Air hoses and sensor cables cross a gripper's frame on their way to its actuators. They need something to be tied to, about 60 to 70 mm above the beam, so that they don't rub on it.

The beam's top is flat and 45 mm wide. Along it, from the gripper's middle, are M8 threads at 185 and 405 mm. Another beam occupies everything up to 150, and an edge plate stands at 450. A hose pan hangs 120 mm above the beam. The tie point should be near 280. Each support holds two 6 mm hoses and two thin cables.

The load is their weight and an occasional knock; edges must not cut a hose. Crumbs and wiping, no hosing. Four per robot, so 1,200 a year.

Light load and soft hoses point to plastic. The piece is an arch cut from 20 mm acetal plate, which is smooth, takes knocks and needs no coating. One flat outline makes feet and arch together, and only the screw holes and the rounding of its edges come afterwards.

The arch rises about 108 mm, under the pan's 120, and slopes down toward the outer foot. Near 280 mm its underside is about 70 mm above the beam, so hoses tied there hang free. Large radii along the arch leave no sharp bend in its outline. But the hoses and their tie also cross its edges along the plate's two faces, and left square these can chafe through a hose. So the whole outline is rounded to 2 mm on both faces, above and below the arch and round the feet. The feet keep a flat 16 mm wide, which is just the width of an M8 washer.

Each foot has a 12 mm thick flange with a 9 mm hole for an M8 screw and washer, at 185 and 405 mm. The feet reach from 171 to 419, clear of the neighbours at both ends.

The model, in CadQuery:

```python
"""Hose bow, drawn lying flat: x runs along the beam from the gripper's middle, y up from the beam's top, z through the plate."""

import math
import cadquery as cq

CLEARANCE = {3: 3.4, 4: 4.5, 5: 5.5, 6: 6.6, 8: 9, 10: 11, 12: 13.5, 16: 17.5, 20: 22, 24: 26}


def outline(corners):
    """A polygon of (u, v, radius) corners; a radius that has no room is as large as fits."""
    count = len(corners)
    points = [cq.Vector(u, v) for u, v, _ in corners]
    ways = [(points[(k + 1) % count] - points[k]).normalized() for k in range(count)]
    wanted = [c[2] * math.tan(ways[k - 1].getAngle(ways[k]) / 2) for k, c in enumerate(corners)]
    arcs = []
    for k, p in enumerate(points):
        sides = [(0.98 * (points[n] - p).Length, wanted[n]) for n in (k - 1, (k + 1) % count)]
        run = min(wanted[k], *(room - min(other, room / 2) for room, other in sides))
        arcs.append((p - ways[k - 1] * run, p + ways[k] * run))
    wire = cq.Workplane("XY").moveTo(arcs[-1][1].x, arcs[-1][1].y)
    for start, end in arcs:
        wire = wire.lineTo(start.x, start.y).tangentArcPoint((end.x, end.y), relative=False)
    return wire.close()


BOW_Y, BOW_T = (185, 405), 20
BOW_EDGE = 2  # rounds the outline on both faces, where hoses and tie cross it; the feet's outer corners are larger, so that it runs round them

y0, y1 = BOW_Y

bow = (
    outline([
        (y0 - 14, 0, 3), (y0 + 40, 0, 3), (y0 + 42, 84, 40), (y1 - 90, 62, 110),
        (y1 - 46, 0, 3), (y1 + 14, 0, 3), (y1 + 14, 12, 3), (y1 - 14, 12, 2),
        (y1 - 66, 92, 140), (y0 + 12, 122, 60), (y0 + 12, 12, 2), (y0 - 14, 12, 3),
    ])
    .extrude(BOW_T)
    .faces("<Z or >Z").edges().fillet(BOW_EDGE)
    .copyWorkplane(cq.Workplane("XZ"))
    .pushPoints([(y, BOW_T / 2) for y in BOW_Y])
    .hole(CLEARANCE[8])
)

result = bow
```
